Each of the four joint drives in an exoskeleton needs a body that holds motor and reducer on one axis. Heights count from the chassis face it sits on, which has a 100 mm bore and six M4 threads on 114 mm. The reducer's fixed ring, 85 mm across, ends at 12, with twelve M3 screws on 75 mm. Next come a lip seal of 19 × 3 mm, then a rotor bearing of 21 × 5 from 17. The stator is 85 mm across, with its 7 mm stack from 21.5; its end turns, 61 to 80 mm across, stand 3.5 beyond. An end bell closes the motor at 33 with four M3 screws on 92 mm. A sensor lead passes 55 mm off the axis through a 6 mm seal. The cover leaves 122 mm across. Peak torque is 91 N m, grease must stay on the reducer's side, and 400 are needed a year.

Nearly every fit here is round and shares one axis, so the housing is turned from both ends in 6061, then pocketed and drilled. Aluminium also leads the motor's heat to the chassis.

A pilot of 99.98 mm enters the chassis bore and centres the reducer. The 121 mm flange is 5 thick; its six M4 screws each see 91,000 / 57 / 6 = 266 N from the torque.

A wall between reducer and motor takes the twelve M3 threads, 5 mm long, and keeps the grease in with the lip seal. The threads run right through to the motor's side, so their screws go in with threadlocker, which also seals them against grease. A 1 mm lip of 17 mm bore parts seal and bearing. On the motor side an annular pocket, 4.5 deep, leaves 1 mm under the end turns.

Round the stator the wall is only 3 mm, too thin for the end bell's threads. Four lobes carry those, and the rest is milled down to 91 mm to save mass.

CAD program (CadQuery, mm):

```python
"""Motor housing. Z runs from the reducer to the motor; the chassis face, from which the brief counts heights, is at Z = 31.5."""

from math import hypot, radians, tan
import cadquery as cq

HEAD_R = 64
PLATE_Z = 10.5
PLATE_T = 3
BASE = PLATE_Z + PLATE_T
RING_TOP = 31.5
RING_BORE = 100
RING_PCD = 114
ROLLER_W = 8
ROLLER_TOP = BASE + ROLLER_W
SPRING_TOP = ROLLER_TOP + 5
READER_SCREW = (7, -55)
LEAD_SEAL_D = 6
SPLINE_D = 85
SPLINE_BORE = 63
SPLINE_PCD = 75
REDUCER_L = 17
SPLINE_SCREWS = 12
SPLINE_TOP = SPRING_TOP + REDUCER_L
STATOR_D = 85
STACK_Z = 53
HOUSING_D, HOUSING_LOBE_D, HOUSING_FLANGE_D, HOUSING_FLANGE_T, HOUSING_TOP, HOUSING_FLOOR, HUB_D = 91, 8, 121, 5, 64.5, 48.5, 28
BALL_D = 21
BALL_LIP = 17
SEAL_D = 19
SEAL_W = 3
BOND_PLAY = 0.04
CLOSE_PLAY = 0.01
BALL_SEAT = BALL_D + BOND_PLAY / 2
BELL_PCD = 92
PITCH = {2.5: 0.45, 3: 0.5, 4: 0.7, 5: 0.8, 6: 1, 8: 1.25}
CLEARANCE = {2.5: 2.9, 3: 3.4, 4: 4.5, 5: 5.5, 6: 6.6, 8: 9}  # ISO 273, medium
LEAD_IN = 0.5
DRILL_POINT = 140


def turned(profile):
    """A (radius, z) outline revolved about Z."""
    return cq.Workplane("XZ").polyline(profile).close().revolve(360, (0, 0, 0), (0, 1, 0))


def level(z):
    return cq.Workplane("XY", origin=(0, 0, z))


def blind_tap(d, depth):
    """Tapped hole going down from the origin, with its drilled pilot."""
    r = (d - PITCH[d]) / 2
    drill_depth = depth + 2 * PITCH[d]
    point = r / tan(radians(DRILL_POINT / 2))
    return turned([(0, 0), (d / 2, 0), (d / 2, -depth), (r, -depth), (r, -drill_depth), (0, -drill_depth - point)])


HOUSING_SEAT, SEAL_Z, LOBE_TIP = RING_TOP + HOUSING_FLANGE_T, SPLINE_TOP + 1, (BELL_PCD + HOUSING_LOBE_D + 1) / 2
HOUSING = [(RING_BORE / 2 - 2, RING_TOP - 2.5), (RING_BORE / 2 - LEAD_IN, RING_TOP - 2.5), (RING_BORE / 2 - CLOSE_PLAY, RING_TOP - 2), (RING_BORE / 2 - CLOSE_PLAY, RING_TOP),
           (HOUSING_FLANGE_D / 2, RING_TOP), (HOUSING_FLANGE_D / 2, HOUSING_SEAT), (LOBE_TIP, HOUSING_SEAT), (LOBE_TIP, HOUSING_TOP), (STATOR_D / 2 + LEAD_IN, HOUSING_TOP),
           (STATOR_D / 2, HOUSING_TOP - LEAD_IN), (STATOR_D / 2, STACK_Z), (BALL_D / 2 + 0.3, STACK_Z), (BALL_SEAT / 2, STACK_Z - 0.3), (BALL_SEAT / 2, HOUSING_FLOOR), (BALL_LIP / 2, HOUSING_FLOOR),
           (BALL_LIP / 2, SEAL_Z + SEAL_W), (SEAL_D / 2, SEAL_Z + SEAL_W), (SEAL_D / 2, SEAL_Z + LEAD_IN), (SEAL_D / 2 + 0.3, SEAL_Z), (SPLINE_BORE / 2 + 1.5, SEAL_Z),
           (SPLINE_BORE / 2 + 1.5, SPLINE_TOP), (SPLINE_D / 2, SPLINE_TOP), (SPLINE_D / 2, RING_TOP + 1), (SPLINE_D / 2 + 1, RING_TOP), (RING_BORE / 2 - 2, RING_TOP)]


def motor_body():
    """Round, with a lobe for each screw of the end bell."""
    return (
        level(HOUSING_SEAT)
        .circle(HOUSING_D / 2)
        .extrude(HOUSING_TOP)
        .union(level(HOUSING_SEAT).polarArray(BELL_PCD / 2, 45, 360, 4).circle(HOUSING_LOBE_D / 2).extrude(HOUSING_TOP))
        .edges("|Z")
        .filter(lambda e: abs(e.Center().y) > 1 and hypot(e.Center().x, e.Center().y) < HOUSING_D / 2 + 0.01)
        .fillet(8.5)
    )


around_motor = level(HOUSING_SEAT).circle(HEAD_R).extrude(HOUSING_TOP).cut(motor_body())

# room for the end turns
end_turns = level(HOUSING_FLOOR).circle(STATOR_D / 2 - 1.5).circle(HUB_D / 2).extrude(STACK_Z - HOUSING_FLOOR)

ring_holes = level(RING_TOP).polarArray(RING_PCD / 2, 0, 360, 6).circle(CLEARANCE[4] / 2).extrude(HOUSING_FLANGE_T)
spline_holes = level(SPLINE_TOP).polarArray(SPLINE_PCD / 2, 0, 360, SPLINE_SCREWS).circle(3 / 2).extrude(HOUSING_FLOOR - SPLINE_TOP)
lead_hole = level(RING_TOP).center(0, READER_SCREW[1]).circle(LEAD_SEAL_D / 2).extrude(HOUSING_FLANGE_T)

bell_tap = blind_tap(3, 8).val()
bell_holes = level(HOUSING_TOP).polarArray(BELL_PCD / 2, 45, 360, 4).eachpoint(lambda loc: bell_tap.moved(loc), True)

result = (
    turned(HOUSING)
    .cut(around_motor)
    .cut(end_turns)
    .cut(ring_holes)
    .cut(spline_holes)
    .cut(bell_holes)
    .cut(lead_hole)
)
```
